The case covers a steering gear pair and carries its motor; forty a year are needed, inside a robot's body. From the steering axis at floor level, the gear is 111 mm across and the pinion, 72 mm away along x, 39 mm across. The steering spindle ends 55 mm above the floor, and a cable comes up through it. Below, the case must locate on a ring 115.94 mm across, round the axis. The motor stands on top with a 40 mm pilot and four M4 screws on a 52 mm circle, and goes in with its pinion already fitted. A 6 mm pin on the gear, at 40 mm radius and reaching 55 mm up, lies opposite the pinion at mid-travel and has to meet a stop at each end of ±100° of travel, with up to 50 Nm. Frame walls leave 64 mm to both sides and behind the axis, and 121 mm toward the pinion.

The case has to hold the motor at the right distance and take the stop's blow, 50 Nm / 40 mm = 1.25 kN. I mill it from 6061-T6, because the pilot bore and the locating room must agree closely. It takes two set-ups, one from each side.

Inside are two round rooms of 58 and 30 mm radius, joined by straight walls. The larger one fits the ring below and clears the gear by 2.5 mm. Walls are 4 mm, so the outside stays 2 mm off the frame.

The 8 mm roof lies 57 mm up, 2 mm over the spindle. Its 40.02 mm motor bore also lets the pinion through. Two M6 screws in the roof, 71° either side of the pinion's direction, are the stops and can be replaced. Four long M5 screws in corner bosses hold the case down. A 32 mm hole passes the cable, and either of two M4 threads beside it takes a post to tie it to.

CAD program (FreeCAD, mm):

```python
"""Gear case."""

import math
import FreeCAD as App
import Part
from FreeCAD import Vector

CLEAR = {2: 2.4, 2.5: 2.9, 3: 3.4, 4: 4.5, 5: 5.5, 6: 6.6, 8: 9}  # ISO 273
SLIDING = 0.02
STEER_RANGE = 100
GEAR_MODULE = 1.5
GEAR_TEETH = 72
PINION_TEETH = 24
GEAR_CENTRES = GEAR_MODULE * (GEAR_TEETH + PINION_TEETH) / 2
STOP_PIN = 6
STOP_CIRCLE = 80
STOP_ANGLE = 180 - STEER_RANGE - 2 * math.degrees(math.asin(STOP_PIN / STOP_CIRCLE))
CASE_HIGH, CASE_WALL, CASE_ROOF, CASE_HOLE, CASE_ROOMS = 65, 4, 8, 32, (58, 30)
CASE_SCREWS = [(x, side * y) for x, y in ((-44, 47), (52, 49)) for side in (-1, 1)]
LUG, LUG_FILLET = 7, 10
MOTOR_PILOT = 40
MOTOR_CIRCLE = 52
TIE_POST_AT = 23


def on_circle(d, z, count, first=0):
    """Places on a bolt circle."""
    angles = [math.radians(first + 360 * k / count) for k in range(count)]
    return [Vector(d / 2 * math.cos(a), d / 2 * math.sin(a), z) for a in angles]


def drill(places, d, depth):
    """Round tools that reach down from each place."""
    return [Part.makeCylinder(d / 2, depth, place - Vector(0, 0, depth)) for place in places]


def stop_screw_places(z):
    return [on_circle(STOP_CIRCLE, z, 1, side * STOP_ANGLE)[0] for side in (-1, 1)]


def flip(point):
    return Vector(point.x, -point.y, point.z)


def lug_edges(spot, out, centres, feet):
    """Round a screw lug: a fillet, the lug's own arc and a fillet."""
    edges, ends = [], []
    for centre, foot in zip(centres, feet):
        end = spot + (centre - spot) * (LUG / (LUG + LUG_FILLET))
        middle = centre + ((foot - centre) + (end - centre)).normalize() * LUG_FILLET
        edges.append(Part.Arc(foot, middle, end).toShape())
        ends.append(end)
    edges.append(Part.Arc(ends[0], spot + out * LUG, ends[1]).toShape())
    return edges


def case_outline(wall):
    """Round the gear and the pinion, which lies on +x."""
    big, small = [room + wall for room in CASE_ROOMS]
    cos = (big - small) / GEAR_CENTRES
    sin = math.sqrt(1 - cos**2)
    normal, along = Vector(cos, sin, 0), Vector(sin, -cos, 0)
    big_end = normal * big
    small_end = Vector(GEAR_CENTRES, 0, 0) + normal * small
    if wall:
        gear_lug, side_lug = [Vector(x, y, 0) for x, y in CASE_SCREWS if y > 0]
        reach, apart = big + LUG_FILLET, LUG + LUG_FILLET

        # the lug on the round of the gear
        far = gear_lug.Length
        out = gear_lug * (1 / far)
        across = Vector(-out.y, out.x, 0)
        a = (reach**2 - apart**2 + far**2) / (2 * far)
        h = math.sqrt(reach**2 - a**2)
        centres = [out * a + across * h, out * a - across * h]
        gear_feet = [centre * (big / reach) for centre in centres]
        half = lug_edges(gear_lug, out, centres, gear_feet)

        # the lug on the straight side
        h = math.sqrt(apart**2 - (reach - side_lug.dot(normal)) ** 2)
        centres = [normal * reach + along * (side_lug.dot(along) + s * h) for s in (-1, 1)]
        side_feet = [centre - normal * LUG_FILLET for centre in centres]
        half += lug_edges(side_lug, normal, centres, side_feet)

        turn = math.atan2(gear_feet[1].y, gear_feet[1].x) / 2 + math.atan2(sin, cos) / 2
        middle = Vector(big * math.cos(turn), big * math.sin(turn), 0)
        half += [
            Part.Arc(gear_feet[1], middle, big_end).toShape(),
            Part.LineSegment(big_end, side_feet[0]).toShape(),
            Part.LineSegment(side_feet[1], small_end).toShape(),
        ]
        start = gear_feet[0]
    else:
        half = [Part.LineSegment(big_end, small_end).toShape()]
        start = big_end
    edges = half + [edge.mirror(Vector(0, 0, 0), Vector(0, 1, 0)) for edge in half]
    edges.append(Part.Arc(start, Vector(-big, 0, 0), flip(start)).toShape())
    edges.append(Part.Arc(flip(small_end), Vector(GEAR_CENTRES + small, 0, 0), small_end).toShape())
    return Part.Face(Part.Wire(Part.sortEdges(edges)[0]))


def make_gear_case():
    motor = Vector(GEAR_CENTRES, 0, 0)
    top = Vector(0, 0, CASE_HIGH)
    case = case_outline(CASE_WALL).extrude(Vector(0, 0, CASE_HIGH))
    case = case.cut(case_outline(0).extrude(Vector(0, 0, CASE_HIGH - CASE_ROOF)))
    holes = drill([top], CASE_HOLE, CASE_ROOF)
    holes += drill([motor + top], MOTOR_PILOT + SLIDING, CASE_ROOF)
    holes += drill([motor + place for place in on_circle(MOTOR_CIRCLE, CASE_HIGH, 4, 45)] + on_circle(2 * TIE_POST_AT, CASE_HIGH, 2, 90), 4, CASE_ROOF)
    holes += drill([Vector(x, y, CASE_HIGH) for x, y in CASE_SCREWS], CLEAR[5], CASE_HIGH)
    holes += drill(stop_screw_places(CASE_HIGH), STOP_PIN, CASE_ROOF)
    return case.cut(holes).removeSplitter()


result = make_gear_case()
Part.show(result)
```
